Design the 10-litre pesticide tank of a spraying drone. Origin on the ground under the machine's centre, x forward.

It hangs by M5 screws from four legs at (±60, ±146.5, 200). The faces there lean inward 25 degrees from upright, like the legs. The legs' pads stand 3.5 mm off these points, which leaves room for an insert's 1.5 mm collar and a shim, 2 mm as drawn and chosen from 0 to 4 to suit the moulded width. A power socket takes M5 at (0, -147, 198) and (0, -139, 216), on the same slope. A battery, 185 x 146 x 75 mm and 4 kg, slides in from the rear onto a tray; the tray's underside is at z = 189.5, its M5 screws at (±104, ±52), and its end lip stands 8.5 high with its outer face at x = -96. Round that lip the tray's end is notched, 62 mm wide. Cross tubes at x = ±60 top out at z = 78; the body starts at z = 287.

Bought weld-on necks need a 50 mm hole to fill and a 28 mm one to drain. The machine flies 5 to 10 degrees nose down and parks level. Each leg point takes 115 N in a hard landing. 1,000 a year.

A hollow, lopsided vessel at 1,000 a year suits rotation moulding, whose tool is cheap. HDPE resists the chemicals and takes welded necks. The wall is 3 mm.

The battery's bay is sunk into the top and open to the rear, so liquid lies below, beside and ahead of the pack. A ramp at the bay's mouth rises 10.5 mm and lifts the pack over the tray's lip. The nose carries the filler, clear of the battery. On level ground the tank takes about 7.3 litres below the bay and 2.9 beside and ahead of it, 10.2 in all. The nose's top is 3 mm lower than the shoulders round the bay, and they trap some 0.1 litre of air. With the nose's top and the filler 6 mm lower still, they would trap some 0.3 litre, and the tank would fall just short, at 9.9.

Because the machine flies nose down, the keel falls 9 degrees from the nose to a sump at x = -98, behind the rear cross tube. The sump's floor is at z = 80, the lowest point, so the tank drains when parked. About half a litre may stay at 10 degrees, to be tested.

The flanks lean 25 degrees, parallel to the legs, so the screws meet them squarely. All ten M5 points are blind pockets 8 mm across for threaded inserts set hot. The wall runs on unbroken round each one, so no screw can leak.

The model, in FreeCAD:

```python
"""Tank."""

import math
import FreeCAD as App
import Part
from FreeCAD import Vector

SKID_Y = 255
SKID_Z = 12
STRUT_X = 60
SPLAY = 25
TANK_CLAMP_AT = 216
SIN, COS = math.sin(math.radians(SPLAY)), math.cos(math.radians(SPLAY))
TANK_WALL, TANK_ROUND, TANK_SEAM, TANK_TOP, TANK_KEEL, TANK_SIDE = 3, 14, 185, 220, 99, 138
BELLY = [(-192, 50), (-126, TANK_SIDE), (140, TANK_SIDE), (204, 80)]
KEEL_FALL = 9  # the keel falls to the sump, so that the tank drains when it flies nose down
NOSE = [(100, 122), (220, 108), (292, 76)]
NOSE_TOP = 217  # a lower top, and the filler with it, would trap more air in the shoulders round the bay
BAY_FLOOR, BAY_FRONT, BAY_W, BAY_ROUND, BAY_RIM, BAY_DRAFT = 188, 122, 160, 8, 6, 12
RAMP_X, RAMP_W, RAMP_H, RAMP_ROUND = (-190, -120, -105), 38, 10.5, 6  # foot and crest of the ramp that leads the battery over the tray's lip
FILLER_X = 242
FILLER_HOLE = 50
OUTLET_X = -98
SUMP_Z = 80
SUMP_D = 52
OUTLET_HOLE = 28
NECK_H = 19
NECK_EDGE = 6
INSERT_D, INSERT_L, INSERT_HEAD, INSERT_RELIEF = 8, 12, (12, 1.5), 2  # inserts are set hot in moulded blind pockets: the wall runs unbroken round them
TRAY_SCREW = (104, 52)
PLUG_SCREWS = (214, 234)
FILLER_SEAT = NOSE_TOP + TANK_ROUND
FILLER_TOP = FILLER_SEAT + NECK_H
FLANK = (SKID_Y - TANK_SIDE) * COS - (TANK_SEAM - SKID_Z) * SIN - TANK_ROUND  # from a strut's axis to the tank


def pos(x, y, z):
    return App.Placement(Vector(x, y, z), App.Rotation())


def turn(axis, angle):
    return App.Placement(Vector(0, 0, 0), App.Rotation(axis, angle))


SIDES = (turn(Vector(0, 0, 1), 0), turn(Vector(0, 0, 1), 180))
LEG = pos(0, -SKID_Y, SKID_Z) * turn(Vector(1, 0, 0), -SPLAY)  # z runs up the struts, y inward
STRUTS = [side * LEG * pos(x, 0, 0) for side in SIDES for x in (-STRUT_X, STRUT_X)]


def tan(degrees):
    return math.tan(math.radians(degrees))


def four(x, y):
    return [(i * x, j * y) for i in (-1, 1) for j in (-1, 1)]


def mirrored(half):
    """A closed outline, anticlockwise, from its half on the +y side."""
    return [(x, -y) for x, y in half] + half[::-1]


def flat(points):
    """The flat face inside a closed outline."""
    return Part.Face(Part.makePolygon([*points, points[0]]))


def frustum(outline, z, height, taper):
    """A flat-sided solid on an anticlockwise outline at z, which narrows by the taper over its height."""
    step = abs(height) * tan(taper)
    up = Vector(0, 0, 1)
    base = [Vector(x, y, z) for x, y in outline]
    end = []
    for before, here, after in zip(base[-1:] + base[:-1], base, base[1:] + base[:1]):
        a = up.cross((here - before).normalize())
        b = up.cross((after - here).normalize())
        end.append(here + (a + b) * (step / (1 + a.dot(b))) + Vector(0, 0, height))
    sides = zip(base, base[1:] + base[:1], end[1:] + end[:1], end)
    return Part.Solid(Part.Shell([flat(points) for points in [base, end, *sides]]))


def slab(outline):
    """An outline in x and z, extruded right across the tank."""
    return flat([Vector(x, -300, z) for x, z in outline]).extrude(Vector(0, 600, 0))


def tank_cores():
    """The belly, the nose, the battery's bay and its ramp, as flat-sided cores."""
    plan = mirrored(BELLY)
    belly = frustum(plan, TANK_SEAM, TANK_TOP - TANK_SEAM, SPLAY)
    belly = belly.fuse(frustum(plan, TANK_SEAM, TANK_KEEL - TANK_SEAM, 30))
    fall = [(x, TANK_KEEL + (x - OUTLET_X) * tan(KEEL_FALL)) for x in (-300, 300)]
    belly = belly.common(slab([*fall, (300, FILLER_TOP), (-300, FILLER_TOP)]))

    plan = mirrored(NOSE)
    nose = frustum(plan, TANK_SEAM, NOSE_TOP - TANK_SEAM, SPLAY)
    nose = nose.fuse(frustum(plan, TANK_SEAM, -50, 35))

    front, side = BAY_FRONT - BAY_ROUND, BAY_W / 2 - BAY_ROUND
    bay = frustum(mirrored([(front - 430, side), (front, side)]), BAY_FLOOR + BAY_ROUND, 60, -BAY_DRAFT)

    (foot, crest, end), low = RAMP_X, BAY_FLOOR - RAMP_ROUND - TANK_WALL
    ramp = frustum(mirrored([(foot, RAMP_W / 2), (end, RAMP_W / 2)]), low + TANK_WALL + RAMP_H, -TANK_WALL - RAMP_H, -SPLAY)
    slope = (TANK_WALL + RAMP_H - 1) / (crest - foot)
    ramp = ramp.common(slab([(-250, 150), (0, 150), *((x, low + 1 + (x - foot) * slope) for x in (0, -250))]))
    return [belly.removeSplitter().Solids[0], nose.removeSplitter().Solids[0], bay, ramp.removeSplitter().Solids[0]]


def rim_edges(skin, bay, combined):
    """The edges where the bay breaks through the skin."""
    edges = []
    for e in combined.Edges:
        if e.Degenerated:
            continue
        middle = Part.Vertex(e.valueAt((e.FirstParameter + e.LastParameter) / 2))
        if all(middle.distToShape(s.Shells[0])[0] < 0.01 for s in (bay, skin)):
            edges.append(e)
    return edges


def tank_skin(inset=0.0):
    """The tank as a solid, or what lies so far inside it: the battery's bay is open to the rear."""
    belly, nose, bay, ramp = tank_cores()
    skin = belly.makeOffsetShape(TANK_ROUND - inset, 1e-4).fuse(nose.makeOffsetShape(TANK_ROUND - inset, 1e-4))
    bay = bay.makeOffsetShape(BAY_ROUND + inset, 1e-4)
    ramp = ramp.makeOffsetShape(RAMP_ROUND - inset, 1e-4)
    sump = Part.makeCone(SUMP_D / 2 - inset, SUMP_D / 2 + 3 - inset, TANK_KEEL - SUMP_Z - inset, Vector(OUTLET_X, 0, SUMP_Z + inset))
    sump = sump.makeFillet(NECK_EDGE - inset, [min(sump.Edges, key=lambda e: e.CenterOfMass.z)])
    sump = sump.rotated(Vector(OUTLET_X, 0, 0), Vector(0, 0, 1), 180)  # the cone's seam to the rear, where the belly covers it
    tank = skin.cut(bay)
    tank = tank.makeFillet(BAY_RIM - inset, rim_edges(skin, bay, tank))
    return tank.fuse(ramp).fuse(sump)


ON_FLANK = pos(0, FLANK, 0) * turn(Vector(1, 0, 0), 90)
HANG_INSERTS = [strut * pos(0, 0, TANK_CLAMP_AT) * ON_FLANK for strut in STRUTS]
PLUG_INSERTS = [LEG * pos(0, 0, z) * ON_FLANK for z in PLUG_SCREWS]
TRAY_INSERTS = [pos(x, y, BAY_FLOOR) for x, y in four(*TRAY_SCREW)]
INSERTS = HANG_INSERTS + PLUG_INSERTS + TRAY_INSERTS
TANK_BORES = [
    Part.makeCylinder(FILLER_HOLE / 2, TANK_WALL + 1, Vector(FILLER_X, 0, FILLER_SEAT), Vector(0, 0, -1)),
    Part.makeCylinder(OUTLET_HOLE / 2, TANK_WALL + 1, Vector(OUTLET_X, 0, SUMP_Z), Vector(0, 0, 1)),
]


def insert_rooms(wall=0):
    """The inserts' pockets, or the bulges that the tank's wall makes round them."""
    depth = INSERT_L - INSERT_HEAD[1] + INSERT_RELIEF + wall
    room = Part.makeCylinder(INSERT_D / 2 + wall, depth, Vector(0, 0, -depth))
    if wall:
        room = room.makeFillet(wall, [min(room.Edges, key=lambda e: e.CenterOfMass.z)])
    return [room.transformed(place.toMatrix()) for place in INSERTS]


outside, inside = tank_skin().cut(insert_rooms()), tank_skin(TANK_WALL).cut(insert_rooms(TANK_WALL))
result = outside.cut(inside).cut(TANK_BORES)
Part.show(result)
```
